A small gear motor in a robot's wrist needs a support for the free end of its shaft, so that tooth forces don't bend it. Lengths are from the motor's face: the 8 mm shaft ends at 32 mm, and its pinion, 18 mm over the tips, ends at 26 mm. The mounting floor lies at 11 mm and a cover's inner face at 32 mm. The shaft lies 40 mm from the wrist's axis, round which a gear of 66 mm outside diameter is fixed; the room ends 52 mm from that axis and is 68 mm wide. Floor and cover both have holes for M5 screws, 44 mm out and 22.5 mm to each side. The teeth push with up to 930 N at 20 rpm. Ten a year.

The pinion's middle lies 21.5 mm from the motor and the support's about 29 mm, so the support takes roughly three quarters of the tooth force, or 700 N.

The part is a bridge: a 5.5 mm web beyond the pinion, on two feet, 11 mm wide, that stand on the floor. Between them 34 mm are open for the pinion. The side next to the fixed gear stops 33.5 mm from the wrist's axis, 0.5 mm clear of its teeth. The opposite side stops at 51.5 mm, 0.5 mm short of where the room ends: at the full 52 mm there is no gap, and a small error jams the bridge or pushes its bore off the shaft's line.

Phosphor bronze lets the shaft run directly in a reamed bore of 8.03 mm. The pressure is about 700 / (8 × 5) = 17.5 MPa, at very low speed, so no bush is needed.

The feet fill the space from floor to cover, and one threaded hole through each takes screws from both ends. The bridge is milled from bar, reamed and tapped.

The part in build123d (millimetres):

```python
"""Pinion bridge. Bears the motor's shaft beyond the pinion, and takes three quarters of the teeth's force off the gearhead.
The motor's face lies at z = 270 and its shaft points to -z; x runs outward from the wrist's axis."""

from math import atan2, cos, degrees, dist, radians, sin, tan
from build123d import *

LEAD_IN = 0.5
SMALL_SHAFT = 8
ROLL_SHAFT = 32
ROLL_MODULE = 1
ROLL_TEETH = 64
PINION_TEETH = 16
ROLL_MOTOR_Y = ROLL_MODULE * (ROLL_TEETH + PINION_TEETH) / 2
PINION, BRIDGE_SCREWS = (244, 253), [(44, -22.5), (44, 22.5)]
BASE = (249, 270)
RECESS = (259, 52)
BRIDGE_BACK = BASE[1] - ROLL_SHAFT


def polar(r, angle, about=(0, 0)):
    return about[0] + r * cos(radians(angle)), about[1] + r * sin(radians(angle))


def heading(a, b):
    return degrees(atan2(b[1] - a[1], b[0] - a[0]))


def section(*corners):
    """Half section of a turned piece; a corner is (diameter, z) or (diameter, z, chamfer)."""
    points, plain = [], [Vector(c[0] / 2, c[1]) for c in corners]
    for k, (corner, p) in enumerate(zip(corners, plain)):
        ends = (plain[k - 1], plain[(k + 1) % len(plain)])
        points += [p + (end - p).normalized() * corner[2] for end in ends] if len(corner) > 2 else [p]
    return Face(Wire.make_polygon([(p.X, 0, p.Y) for p in points]))


def outline(*corners):
    """A closed outline; a corner is (x, y) or (x, y, radius)."""
    ends, edges = [], []
    for before, c, after in zip(corners[-1:] + corners[:-1], corners, corners[1:] + corners[:1]):
        into, out, r = heading(before, c), heading(c, after), c[2] if len(c) > 2 else 0
        turn = (out - into + 180) % 360 - 180
        back, side = r * tan(radians(abs(turn) / 2)), 90 if turn > 0 else -90
        ends.append((polar(-back, into, c), polar(back, out, c)))
        if r:
            edges.append(Edge.make_three_point_arc(ends[-1][0], polar(r, into + turn / 2 - side, polar(r, into + side, ends[-1][0])), ends[-1][1]))
    edges += [Edge.make_line(a[1], b[0]) for a, b in zip(ends, ends[1:] + ends[:1]) if dist(a[1], b[0]) > 1e-6]
    return Face(Wire.combine(edges)[0])


def panel(x0, x1, y0, y1, r=0):
    return outline((x0, y0, r), (x1, y0, r), (x1, y1, r), (x0, y1, r))


def entry(spot, level, way):
    """Where a drill enters. way: "-Z", "+Y", ...; spot: the other two coordinates in the order x, y, z."""
    k = "XYZ".index(way[1])
    return Plane((*spot[:k], level, *spot[k:]), x_dir=(0, 1, 0) if k == 0 else (1, 0, 0), z_dir=[(i == k) * (-1 if way[0] == "+" else 1) for i in range(3)]).location


def slab(sketch, start, end, axis="Z", mode=Mode.ADD):
    """Extrudes a sketch between two levels of an axis; the sketch's x and y are the other two axes in order."""
    plane, way = {"X": (Plane.YZ, (1, 0, 0)), "Y": (Plane.XZ, (0, 1, 0)), "Z": (Plane.XY, (0, 0, 1))}[axis]
    extrude(sketch.moved(Pos(Vector(way) * start) * plane.location), amount=end - start, dir=way, mode=mode)


def pocket(sketch, start, end, axis="Z"):
    slab(sketch, start, end, axis, Mode.SUBTRACT)


def stepped(spots, level, way, *steps, mode=Mode.SUBTRACT):
    """Holes, or with Mode.ADD bosses, of one profile: steps are (diameter, depth)."""
    tool = Solid.revolve(section((0, -steps[0][1]), *((d, -z) for d, z in steps), (0, -steps[-1][1])), 360, Axis.Z)
    add([tool.moved(entry(spot, level, way)) for spot in spots], mode=mode)


def drill(spots, level, way, d, depth):
    stepped(spots, level, way, (d, 0), (d, depth))


def seat(spots, level, way, d, depth):
    """A bore that fits, with its lead-in."""
    stepped(spots, level, way, (d + 2 * LEAD_IN, 0), (d, LEAD_IN), (d, depth))


near = ROLL_MODULE * (ROLL_TEETH + 2) / 2 + 0.5
with BuildPart() as bridge:
    slab(panel(near, RECESS[1] - 0.5, -28, 28, 2), BRIDGE_BACK, RECESS[0])  # 0.5 clear of the fixed gear and of the room's end
    pocket(panel(0, 2 * RECESS[1], -17, 17), PINION[0] - 0.5, RECESS[0])
    seat([(ROLL_MOTOR_Y, 0)], PINION[0] - 0.5, "-Z", SMALL_SHAFT + 0.03, 6)
    drill(BRIDGE_SCREWS, RECESS[0], "-Z", 5, RECESS[0] - BRIDGE_BACK)

result = bridge.part
```
